At the top of a kerosene lantern, this housing ties two air tubes together, collects fresh air for them from below and above, and guides a sliding chimney of 50 mm diameter. Taking the lantern's axis and the height of the tubes' centres as datum, the tubes arrive level from opposite sides, 16.4 mm wide and 19 mm high, and are clamped by flat collars up to 22.2 mm high on 0.4 mm sheet whose outer face is 39 mm from the axis; a sleeve of 36.2 mm outside radius goes in from below and is welded between 2 and 7 mm above the datum; and a spring of 51.8 mm inside and 55.4 mm outside diameter pushes up with 14 N against a face 22.6 mm above it. It stands in rain beside hot gas, and the yearly need is 100,000.

One drawn cup can do all three jobs. I use 0.4 mm galvanised DX54D, because the head is joined to tinned tubes that cannot pass through a zinc bath; paint follows.

The body has a radius of 38 mm. Across a 16.5 mm port, such a curve falls back 0.9 mm, and flat collars would not seat. Two flat bosses, 24.5 mm across, are therefore pressed out to 39 mm. Just above the datum the wall steps in to an inside radius of 36.2 mm, which locates the sleeve.

The top has a 50.7 mm hole, which leaves the chimney 0.35 mm of play all round. The spring bears on the ring outside it. Eight vents, 10 by 1.5 mm, begin at a radius of 27.85 mm, just beyond the spring.

The underside stays open for air. Its edge flares to a radius of about 45 mm to throw rain outward, and is hemmed so that it is stiff and not sharp.

The model, in CadQuery:

```python
"""Head shell. Z is the lantern's axis and counts from its foot, so that the brief's datum lies at mouth_z; the tubes arrive along Y."""

from math import copysign, sin, tan
import cadquery as cq

sheet = 0.4
tube_w = 16.4
tube_depth = 19
mouth_z, boss_y, boss_d = 244, 39, 24.5
head_r = 38
head_step_r = 36.6
head_top = 269
lip_z = 267
chimney_r = 25
slide_play = 0.35
head_body = [(0, lip_z), (30.4, lip_z, 0.8), (31.4, head_top, 1.4), (35.2, head_top, 2.4), (head_step_r, 252, 20), (head_step_r, 246.2, 2), (head_r, 244, 2),
             (head_r, 233, 30), (39.8, 226, 4)]
head = [*head_body, (45.6, 222.2, 0.6), (44.8, 221, 0.6), (43.3, 222)]
boss = [(0, boss_y), (boss_d / 2, boss_y, 1.2), (boss_d / 2 + 2, boss_y - 6)]
vents, vent_at, vent_length, vent_w = 8, 28.6, 10, 1.5


def corners(profile, depth):
    """The profile that runs at a depth to the right of this one."""
    ways = [(cq.Vector(b[:2]) - cq.Vector(a[:2])).normalized() for a, b in zip(profile, profile[1:])]
    moved = []
    for corner, a, b in zip(profile, [ways[0], *ways], [*ways, ways[-1]]):
        point = cq.Vector(corner[:2]) + (a + b).cross(cq.Vector(0, 0, 1)) * (depth / (1 + a.dot(b)))
        moved.append((point.x, point.y, 0 if a is b else corner[2] + depth * copysign(1, a.cross(b).z)))
    return moved


def turned(outline):
    """The round body whose section lies inside corners (u, v, radius), the first of them sharp."""
    section = cq.Workplane("XZ").moveTo(*outline[0][:2])
    for before, corner, after in zip(outline, outline[1:], outline[2:] + outline[:1]):
        point, radius = cq.Vector(corner[:2]), corner[2]
        if radius == 0:
            section = section.lineTo(point.x, point.y)
            continue
        a = (cq.Vector(before[:2]) - point).normalized()
        b = (cq.Vector(after[:2]) - point).normalized()
        half = a.getAngle(b) / 2
        start = point + a * (radius / tan(half))
        middle = point + (a + b).normalized() * (radius / sin(half) - radius)
        end = point + b * (radius / tan(half))
        section = section.lineTo(start.x, start.y).threePointArc((middle.x, middle.y), (end.x, end.y))
    return section.close().revolve(360, (0, 0), (0, 1))


def shell(profile, t=sheet):
    """A round pressing."""
    return turned(corners(profile, 0) + corners(profile, t)[::-1])


def filled(profile, depth=0):
    """The round body between the axis and a profile that starts on it."""
    line = corners(profile, depth)
    return turned([*line, (0, line[-1][1], 0)])


def at_bosses(body):
    """The body at both mouths of the head."""
    front, back = [body.rotate((0, 0, 0), (1, 0, 0), side * 90).translate((0, 0, mouth_z)) for side in (1, -1)]
    return front.union(back)


mouth = (tube_w + 0.1, tube_depth + 0.1, 7)  # width, height and corner radius of the ports in the head


def head_openings():
    """The tubes' ports, the chimney's guide and the vents round it."""
    ports = (
        cq.Workplane("XY", origin=(0, 0, mouth_z))
        .box(mouth[0], 4 * head_r, mouth[1])
        .edges("|Y")
        .fillet(mouth[2])
    )
    top = (
        cq.Workplane("XY", origin=(0, 0, lip_z - 2))
        .circle(chimney_r + slide_play)
        .polarArray(vent_at, 180 / vents, 360, vents)
        .slot2D(vent_length, vent_w, 90)
        .extrude(10)
    )
    return ports.union(top)


result = (
    at_bosses(filled(boss))
    .cut(filled(head[:-2], sheet / 2))
    .union(shell(head))
    .cut(at_bosses(filled(boss, sheet)))
    .cut(head_openings())
)
```
